Three long drillings in an acetal block, 6.3 mm across, carry paint at up to 10 bar or air at up to 6 bar, and their open ends must be closed for good but stay removable for cleaning. The ends lie on one flat face, the nearest two 10.5 mm apart from centre to centre, and each may be opened out to suit. A cross drilling begins 17.5 mm below the face. Nothing may stand proud, since the face is wiped down and lies near charged nozzles. With three in a gun, the yearly number is 750.

A tapered plug would wedge the acetal block apart, and glue would not come out again. I use a parallel thread for strength and an O-ring for the seal, in a turned acetal plug that expands with the block and brings no metal near the charge.

The spacing sets the head. At 9.4 mm in a 9.5 mm recess, 1 mm of block remains between neighbours. The head is 2 mm thick and lies flush, with a slot 1.5 mm deep for a screwdriver.

Below it come an M8 × 0.75 thread down to 10 mm and a plain 6.4 mm nose for a reamed 6.5 bore. The 4 × 1.5 O-ring sits in the nose, beyond the thread, in a groove with a 4.1 mm root: a gap of 1.2 mm squeezes it by 20 %. Paint at 10 bar pushes with only 33 N. The plug ends at 17 mm, just short of the cross drilling.

The part in build123d (millimetres):

```python
"""Gallery plug, drawn head down: z is the depth below the block's face, with which the head lies flush at z = 0."""

from typing import NamedTuple
from build123d import *

class Thread(NamedTuple):
    """A thread on a turned piece's own axis."""
    d: float
    pitch: float
    start: float
    end: float
    male: bool = True


class Groove(NamedTuple):
    root: float
    start: float
    width: float


GROOVE_DEPTH = 1.2
GROOVE_W = 2


def seal_groove(bore, start, depth=GROOVE_DEPTH):
    return Groove(bore - 2 * depth, start, GROOVE_W)


SLOT_W, SLOT_DEPTH = 1.5, 1.5
PLUG_BORE = 6.5
PLUG_HEAD_D = 9.4
PLUG_HEAD = 2
PLUG_L = 17
gallery_plug_thread = Thread(8, 0.75, PLUG_HEAD + 1.5, 10)
gallery_plug_outside = [(PLUG_HEAD_D - 0.6, 0), (PLUG_HEAD_D, 0.3), (PLUG_HEAD_D, PLUG_HEAD), (8, PLUG_HEAD), (8, gallery_plug_thread.end - 0.5), (7, gallery_plug_thread.end),
                        (PLUG_BORE - 0.1, gallery_plug_thread.end), (PLUG_BORE - 0.1, PLUG_L - 0.4), (PLUG_BORE - 0.9, PLUG_L)]
gallery_plug_grooves = [seal_groove(PLUG_BORE, PLUG_L - 3.5), Groove(7, PLUG_HEAD, gallery_plug_thread.start - PLUG_HEAD)]


def half_section(outside, inside=()):
    """Half a turned section from (diameter, z) corners with rising z; a third number is the radius of the arc that leads there."""
    inside = inside or [(0, outside[0][1]), (0, outside[-1][1])]
    corners = [*outside, *inside[::-1]]
    with BuildSketch(Plane.XZ) as section:
        with BuildLine():
            for a, b in zip(corners, corners[1:] + corners[:1]):
                ends = (a[0] / 2, a[1]), (b[0] / 2, b[1])
                RadiusArc(*ends, b[2]) if len(b) > 2 else Line(*ends)
        make_face()
    return section.sketch


def cut_grooves(grooves):
    for g in grooves:
        ends = (g.start, g.start + g.width)
        revolve(half_section([(g.root + 8, z) for z in ends], [(g.root, z) for z in ends]), Axis.Z, mode=Mode.SUBTRACT)


def driver_slot(z, length=30, depth=SLOT_DEPTH):
    with Locations((0, 0, z)):
        Box(length, SLOT_W, 2 * depth, mode=Mode.SUBTRACT)


with BuildPart() as plug:
    revolve(half_section(gallery_plug_outside), Axis.Z)
    cut_grooves(gallery_plug_grooves)
    driver_slot(0)

result = plug.part
```
